A track's idler is tensioned by a sliding bar, and this part is the housing that the bar slides in. The bar is a 40 mm square tube. Measured forward from the middle road wheel, its front end stands at x = −170 and moves 25 mm either way. A screw pushes on that end from a 12.7 mm plate that closes the front of your part.

Your part lies on a flat frame plate at height 212 mm and is welded to it; the bar's axis is at 234.5 mm. The idler's axis is lower, at 203 mm, and pushes forward with up to 9.5 kN. Two M12 bolts in DIN 929 weld nuts on the outer side must press on the bar in every position. Keep between x = −410 and −110. It works in mud, and we build 600 a year.

A square bar wants a square housing, and stock tube gives one with only a saw cut and two drilled holes. I choose 45 mm S235 tube with a 2 mm wall. Its inside is 41 mm, which leaves 1 mm in all round the 40 mm bar: enough to slide when dirty, and the bolts take up the play. That holds only without the bead inside welded tube, which can stand higher than the 0.5 mm on each side. Order the tube with this bead removed, and try a piece of the bar in each length before sawing, as ordinary tolerances of 0.5 mm on both tubes can use up the whole 1 mm. Its middle also comes to the required height when it lies on the plate.

The tube is 223 mm long, from x = −358 to −135. With the idler fully out, 163 mm of the bar is still inside. The thrust acts 31.5 mm below the bar's axis, so its 300 N·m becomes a pair of forces of about 1.8 kN over that length.

The two 15 mm holes go through the outer wall only, 23 and 113 mm from the rear end. Even fully out, the bar reaches 50 mm past the front hole. A 13 mm hole would pass the bolt, but the weld nut's centring collar is 14.8 mm across and couldn't seat in it.

Tighten the two bolts to 5 N·m at most. They rub at the tip and not under the head, so each then presses with about 5 / (0.15 × 0.012) = 2,800 N, and the 2 mm wall round its nut yields at about 6.5 kN. The usual 80 N·m for M12 would give 44 kN and bulge the wall.

The part in CadQuery (millimetres):

```python
"""Guide. Drawn upright: z = 0 is its rear end, at x = -358 on the machine; Z runs forward and +X to the outer side."""

import cadquery as cq

TUBE_WALL, TUBE_CORNER = 2, 3
GUIDE, GUIDE_X = 45, (-358, -135)
LOCK_XS = (-335, -245)

length = GUIDE_X[1] - GUIDE_X[0]
inside = GUIDE - 2 * TUBE_WALL

bore = (
    cq.Workplane("XY")
    .rect(inside, inside)
    .extrude(length)
    .edges("|Z")
    .fillet(TUBE_CORNER - TUBE_WALL)
)
holes = (
    cq.Workplane("YZ")
    .pushPoints([(0, x - GUIDE_X[0]) for x in LOCK_XS])
    .circle(15 / 2)  # for the 14.8 mm collars of the M12 weld nuts
    .extrude(GUIDE)
)

result = (
    cq.Workplane("XY")
    .rect(GUIDE, GUIDE)
    .extrude(length)
    .edges("|Z")
    .fillet(TUBE_CORNER)
    .cut(bore)
    .cut(holes)
)
```
